- The moving plate of a spring brake: springs push it onto a friction disc, and a magnet pulls it back 0.2 mm.
- Magnet face: inner pole 10.5 to 24 mm in diameter, outer pole 36 to 48 mm.
- Six springs, 3.7 mm across and 23 N each, press on it 21 mm from the axis, at 0°, 60° and so on.
- Three fixed spacers, 5.5 mm across, stand 21 mm from the axis at 30°, 150° and 270°. They must stop it turning but let it slide.
- The friction disc rubs between 29.5 and 35.5 mm in diameter; up to 0.8 N m comes through this face.
- A 9 mm shaft turns in the middle; the housing's bore is 48 mm.
- 20,000 a year.

The magnet must beat 140 N of springs, so the plate has to carry flux: mild steel, 3.6 mm thick. Where the flux leaves the inner pole's edge it crosses π × 24 × 3.6 = 271 mm², about three quarters of that pole's 366 mm² face.

It is blanked in a compound die. The 0.2 mm stroke leaves no room for a bent plate, so both faces are ground; nickel plating gives the disc a clean surface to rub on.

Three slots, open at the rim, slide on the spacers. At 5.65 mm wide they have 0.15 mm of play, which is about 0.4° of turn. The torque puts 0.8 / 0.021 / 3 = 13 N on each spacer. The slots' mouths are rounded.

The outside is 47.2 mm, so 0.4 mm stays free to the housing, and the springs still bear on it fully. The 10.5 mm bore matches the inner pole and clears the shaft.

The model, in FreeCAD:

```python
"""Armature."""

import math

import FreeCAD as App
import Part
from FreeCAD import Vector

BRAKE_R = 21
PLATES_D = 47.2
ARMATURE_T = 3.6
ARMATURE_BORE = 10.5
SPACERS = 3
SPACER_D = 5.5
SPACER_PLAY = 0.15
SPACER_ANGLE = 30
SLOT_ROOM = 0.2

outer_r = PLATES_D / 2
slot_r = (SPACER_D + SPACER_PLAY) / 2
slot_x = BRAKE_R + SPACER_D / 2 - SLOT_ROOM - SPACER_D / 2  # centre of the slot's inner end

# Rounding between a slot's flank and the rim
fillet_r = ARMATURE_T / 2
fillet_y = slot_r + fillet_r
fillet_x = math.sqrt((outer_r - fillet_r) ** 2 - fillet_y ** 2)
rim_angle = math.atan2(fillet_y, fillet_x)
mid_angle = (rim_angle - math.pi / 2) / 2
rim_x = outer_r * math.cos(rim_angle)
rim_y = outer_r * math.sin(rim_angle)
mid_x = fillet_x + fillet_r * math.cos(mid_angle)
mid_y = fillet_y + fillet_r * math.sin(mid_angle)

step = 360 / SPACERS
edges = []
for i in range(SPACERS):
    turn = App.Rotation(Vector(0, 0, 1), SPACER_ANGLE + i * step)
    next_turn = App.Rotation(Vector(0, 0, 1), SPACER_ANGLE + (i + 1) * step)
    half_turn = App.Rotation(Vector(0, 0, 1), SPACER_ANGLE + (i + 0.5) * step)

    p1, p2, p3, p4, p5, p6, p7, p8, p9 = [
        turn.multVec(Vector(x, y, 0))
        for x, y in [
            (rim_x, -rim_y),
            (mid_x, -mid_y),
            (fillet_x, -slot_r),
            (slot_x, -slot_r),
            (slot_x - slot_r, 0),
            (slot_x, slot_r),
            (fillet_x, slot_r),
            (mid_x, mid_y),
            (rim_x, rim_y),
        ]
    ]
    rim_mid = half_turn.multVec(Vector(outer_r, 0, 0))
    rim_end = next_turn.multVec(Vector(rim_x, -rim_y, 0))

    edges += [
        Part.Arc(p1, p2, p3).toShape(),
        Part.LineSegment(p3, p4).toShape(),
        Part.Arc(p4, p5, p6).toShape(),
        Part.LineSegment(p6, p7).toShape(),
        Part.Arc(p7, p8, p9).toShape(),
        Part.Arc(p9, rim_mid, rim_end).toShape(),
    ]

outline = Part.Face(Part.Wire(edges))
armature = outline.extrude(Vector(0, 0, ARMATURE_T))
armature = armature.cut(Part.makeCylinder(ARMATURE_BORE / 2, ARMATURE_T))

result = armature
Part.show(result)
```
